A thermal cut-out is pressed up against the underside of a water bath's tank by an earthed steel leaf spring. Your part goes between the two: it passes on the force and keeps the live tabs away from the steel.

Datum: centre of the cut-out's back face; z away from the tank, in mm. The cut-out is a 16 diameter cylinder, 12 high. Three tabs, 0.8 × 6.3, stand 12 out of its back at x -6, 0 and 6, their width along y. The spring is 1 thick and 32 wide along y, with its near face at z 2.5. It has an opening of 22.4 × 15.4 round the tabs, long side along x. It presses with 27 N and may tilt a few degrees about the y axis, yet the cut-out must lie flat.

Keep at least 4 of surface path between tabs and spring. The cut-out trips at 90 °C. Quantity 1,000 a year.

The part must insulate, resist flame and keep its shape near 90 °C, so it is PBT-GF30 of V0 grade, injection moulded.

A 1.5 mm disc, 28 mm across, carries the force. On the tank side a cup 4 mm deep keeps the cut-out centred, with 0.2 mm of play all round. Three slots let the tabs through.

On the other side a shroud of 22 × 15 mm passes through the spring's opening, which also stops the adapter from turning. It stands 6 mm high, so the shortest path from a tab goes across to its lip, over it and back down to the spring: 2.9 + 1.3 + 4 = about 8 mm, twice what is asked.

The spring bears only on a ridge, 2 mm wide and 1 mm high, along the y axis. It can tilt over that ridge by 4.3° while the cut-out stays flat; then it meets the disc's rim, 13 mm beyond the ridge's edge, and tips the cut-out. A ridge of 0.5 mm would allow only 2.2°, which falls short of the few degrees asked. The disc is 1.5 mm thick, not 2 mm, to make room for the higher ridge with the spring at z 2.5. Walls are 1.3 to 1.5 mm, with 1° of draft.

CAD program (FreeCAD, mm):

```python
"""Adapter."""

import math

import FreeCAD as App
import Part
from FreeCAD import Vector

CUT_PLAY = 0.4  # of the cut-out in its cup, on the diameter
CUTOUT_D = 16
CUTOUT_H = 12
ADAPTER_D, ADAPTER_T, ADAPTER_CUP, ROCKER_H = 28, 1.5, 4, 1
SHROUD_L, SHROUD_W, SHROUD_H, SHROUD_T = 22, 15, 6, 1.5
CUTOUT_TABS = [(x, 0, -CUTOUT_H) for x in (-6, 6, 0)]  # two live, and the neutral of the cut-out's holding resistor; only x and y are used


def inset(height, taper):
    return height * math.tan(math.radians(taper))


def tapered_disc(radius, height, taper, direction):
    return Part.makeCone(
        radius, radius - inset(height, taper), height, Vector(0, 0, 0), direction
    )


def rectangle(length, width, z):
    x, y = length / 2, width / 2
    corners = [(-x, -y), (x, -y), (x, y), (-x, y), (-x, -y)]
    return Part.makePolygon([Vector(cx, cy, z) for cx, cy in corners])


def rounded_rectangle(length, width, radius, z):
    x, y = length / 2 - radius, width / 2 - radius
    arcs = [
        Part.makeCircle(radius, Vector(cx, cy, z), Vector(0, 0, 1), start, start + 90)
        for cx, cy, start in ((x, y, 0), (-x, y, 90), (-x, -y, 180), (x, -y, 270))
    ]
    edges = []
    for arc, following in zip(arcs, arcs[1:] + arcs[:1]):
        side = Part.makeLine(
            arc.valueAt(arc.LastParameter), following.valueAt(following.FirstParameter)
        )
        edges += [arc, side]
    return Part.Wire(edges)


def tapered_block(length, width, radius, z, height, taper):
    d = inset(height, taper)
    bottom = rounded_rectangle(length, width, radius, z)
    top = rounded_rectangle(length - 2 * d, width - 2 * d, radius - d, z + height)
    return Part.makeLoft([bottom, top], True, True)


# Insulating cup for the cut-out; its shroud keys into the earthed spring and keeps the tabs 8 of creepage from it
def cup(wall, taper):
    radius = (CUTOUT_D + CUT_PLAY) / 2 + SHROUD_T - wall
    return tapered_disc(radius, ADAPTER_CUP, taper, Vector(0, 0, -1))


def shroud(wall, taper):
    return tapered_block(
        SHROUD_L - 2 * wall,
        SHROUD_W - 2 * wall,
        2 * SHROUD_T - wall,
        ADAPTER_T,
        SHROUD_H,
        taper,
    )


part = tapered_disc(ADAPTER_D / 2, ADAPTER_T, 1, Vector(0, 0, 1))
# the spring bears on this ridge, so the cut-out lies flat up to 4.3 degrees of tilt
ridge_l = ADAPTER_D - ADAPTER_T
ridge_inset = inset(ROCKER_H, 10)
ridge = Part.makeLoft(
    [
        rectangle(2, ridge_l, ADAPTER_T),
        rectangle(2 - 2 * ridge_inset, ridge_l - 2 * ridge_inset, ADAPTER_T + ROCKER_H),
    ],
    True,
    True,
)
part = part.fuse(ridge)
part = part.fuse(cup(0, 1)).fuse(shroud(0, 1))
part = part.cut(cup(SHROUD_T, -1)).cut(shroud(SHROUD_T, -1))

slot = tapered_block(1.4, 7, 0.4, 0, ADAPTER_T, 1)
for x, y, _ in CUTOUT_TABS:
    part = part.cut(slot.translated(Vector(x, y, 0)))

result = part.removeSplitter()
Part.show(result)
```
